This plate closes the fan end of a dry vane pump and holds one shaft bearing. Measure from the shaft axis and the plate's inner face, on which rotor and vanes run. The iron body's 100 mm bore is centred 7 below the axis, and its end face reaches radius 65 from there. Around that centre, on a 115 circle, are eight M6 holes at 22.5° and every 45° on, and two 5 mm dowels at 45° and 135° that stand out 8.

The bearing, 20 × 47 × 14, starts 7 out. Behind it come 2.7 mm of springs pressing with 150 N, then a DIN 472 47 × 1.75 ring. A spinning dust disc, 44 across, fills 5.4 to 7 out, flat inside diameter 27. The 25 mm shaft seat ends 6.2 out and a fan turns from 35 out. On site the plate must come off with its bearing, by a puller on the shaft's end. The chamber sees vacuum and 110 °C; 3,000 a year.

Grey iron matches the body's expansion and makes a good dry running face, and sand casting suits this shape at 3,000 a year. The inner face is ground. The plate is 10.5 thick, with a hub 30 high that stays 5 short of the fan.

The bearing seat is 47.02, so the outer ring can slide under the springs, and a groove of 49.5 takes the snap ring. The dowel holes are 5.02: the plate slides on and off, yet returns to its place.

Pulling it off decides the floor of the seat. A narrow land round the 25.4 shaft hole, 5.5 out, meets the flat middle of the dust disc and pushes the bearing by its inner ring. Between diameters 28 and 46 the floor drops to 4, which gives the disc's rim 1.4 of air. Two M6 puller holes, 57 either side of the axis, lie over the body's end face, so they don't open the chamber.

The model, in FreeCAD:

```python
"""Dead end plate."""

import FreeCAD as App
import Part
from FreeCAD import Vector
from math import cos, radians, sin, tan

DRAFT, ROOT_R = 1, 3
SLOPE = tan(radians(DRAFT))
OFFSET = 7
BARREL_R = 65
BOLTS = 8
BOLT_R = 57.5
BOLT_D = 6
BOLT_HOLE = 6.6
BOLT_SEAT = 9
SEAT_D = 12
DOWEL_SLIP = 5.02
DOWEL_ANGLES = (45, 135)
PLATE_T = 10.5
HUB_D = 64
HUB_H = 30
HUB_FLOOR = 4
SHAFT_HOLE = 25.4
PULLER_AT = [(-57, 0), (57, 0)]  # tapped for a puller that bears on the shaft's end, to change the vanes
PULL_LAND, DISH_RELIEF = 5.5, (46, 28)  # this land draws the bearing off by its inner ring, clear of the dust disc's rim
BEARING_OD = 47
BEARING_W = 14
BEARING_Z = 7
BEARING_END = BEARING_Z + BEARING_W
HOUSING_D = BEARING_OD + 0.02
LEAD_IN = 0.6
SPRING_H = 0.85
SHIM_T = 1
SNAP_Z, SNAP_T, SNAP_GROOVE_D, SNAP_GROOVE_W = BEARING_END + 2 * SPRING_H + SHIM_T, 1.75, 49.5, 1.85  # DIN 472
BOLT_ANGLES = [360 / BOLTS * (k + 0.5) for k in range(BOLTS)]
BOLT_AT, DOWEL_AT = ([(BOLT_R * cos(radians(a)), BOLT_R * sin(radians(a))) for a in angles] for angles in (BOLT_ANGLES, DOWEL_ANGLES))
PLATE_BOLTS, PLATE_DOWELS = ([(x, y - OFFSET) for x, y in at] for at in (BOLT_AT, DOWEL_AT))


def ring(outside, inside, height, z):
    outer = Part.makeCylinder(outside / 2, height, Vector(0, 0, z))
    return outer.cut(Part.makeCylinder(inside / 2, height, Vector(0, 0, z)))


def plate_holes(shaft_hole, floor, mouth):
    """The shaft hole, bearing seat, bolt holes and dowel holes, from the running face."""
    r = HOUSING_D / 2
    shaft = Part.makeCylinder(shaft_hole / 2, HUB_H)
    holes = [
        Part.makeCylinder(r, mouth - LEAD_IN - floor, Vector(0, 0, floor)),
        Part.makeCone(r, r + LEAD_IN, LEAD_IN, Vector(0, 0, mouth - LEAD_IN)),
    ]
    for x, y in PLATE_BOLTS:
        holes.append(Part.makeCylinder(BOLT_HOLE / 2, PLATE_T, Vector(x, y, 0)))
        holes.append(Part.makeCylinder(SEAT_D / 2, PLATE_T, Vector(x, y, BOLT_SEAT)))
    for x, y in PLATE_DOWELS:
        holes.append(Part.makeCylinder(DOWEL_SLIP / 2, PLATE_T + 1, Vector(x, y, 0)))
    return shaft.multiFuse(holes).removeSplitter()


def plate_casting():
    top_r = BARREL_R - PLATE_T * tan(radians(2 * DRAFT))
    plate = Part.makeCone(BARREL_R, top_r, PLATE_T, Vector(0, -OFFSET, 0))
    casting = plate.fuse(bearing_hub()).removeSplitter()
    root = [e for e in casting.Edges if e.CenterOfMass.isEqual(Vector(0, 0, PLATE_T), 0.01)]
    return casting.makeFillet(ROOT_R, root)


def bearing_hub():
    r, lean = HUB_D / 2, 2 * SLOPE
    height = HUB_H - PLATE_T
    return Part.makeCone(r + lean * height, r, height, Vector(0, 0, PLATE_T))


plate = plate_casting()
plate = plate.cut(plate_holes(SHAFT_HOLE, PULL_LAND, HUB_H))
plate = plate.cut(ring(*DISH_RELIEF, PULL_LAND - HUB_FLOOR, HUB_FLOOR))
for x, y in PULLER_AT:
    plate = plate.cut(Part.makeCylinder(BOLT_D / 2, PLATE_T, Vector(x, y, 0)))
plate = plate.cut(Part.makeCylinder(SNAP_GROOVE_D / 2, SNAP_GROOVE_W, Vector(0, 0, SNAP_Z + SNAP_T - SNAP_GROOVE_W)))

result = plate.removeSplitter()
Part.show(result)
```
